- Each corner of the robot's frame is open, because a wheel unit fills it. Two horizontal plates reach out over that corner, one above and one below, and this part holds them apart at the tip.
- Gap between the plates: 73.0 mm. Elsewhere the frame sets the same gap.
- One M5 screw passes through both plates and this part, and clamps with up to 5 kN. The plates' holes are 5.2 mm.
- The screw's axis lies 8 mm inside both outer faces of the frame, and nothing may stand out past them.
- The wheel sweeps a circle that ends 28 mm from the axis.
- Other robots hit this corner.
- Four a year.

The part is a strut in compression, so a plain tube round the screw does the job. I turn it from 6061 bar, because the length is what matters: it has to match the 73.0 mm that the frame sets elsewhere, or the screw would bend the plates' tips.

The bore is 5.2 mm, as in the plates. The outside is 9.5 mm, which stays well within the 8 mm to the frame's faces and far from the wheel. After the 0.3 mm chamfer each end has 41 mm² of contact, so 5 kN presses at about 120 MPa, under half of what 6061-T6 yields at. The chamfers also keep a burr on the outer edges from holding the plates off their seat. The bore's edges have no chamfer, so they must be deburred after drilling. It needs no thread, since the screw passes straight through.

The part in OpenSCAD (millimetres):

```openscad
// Corner post.

$fn = 96;

GRID = 12.7;  // hole pitch of all tubes
INCH = 2 * GRID;
WIDE = 2 * INCH;  // broad side of a tube
HOLE = 5.2;
SLIM_POST_D = 9.5;
FLOOR = INCH;  // underside of the rails
DECK = FLOOR + WIDE;
RISER_HIGH = 22.2;
MAIN_Z = DECK + RISER_HIGH;
d = SLIM_POST_D;
bore = HOLE;
length = MAIN_Z - FLOOR;
edge = 0.3;  // chamfer of the outer rims

module sleeve() {
    rotate_extrude()
        polygon([
            [bore / 2, 0],
            [d / 2 - edge, 0],
            [d / 2, edge],
            [d / 2, length - edge],
            [d / 2 - edge, length],
            [bore / 2, length]
        ]);
}

sleeve();
```
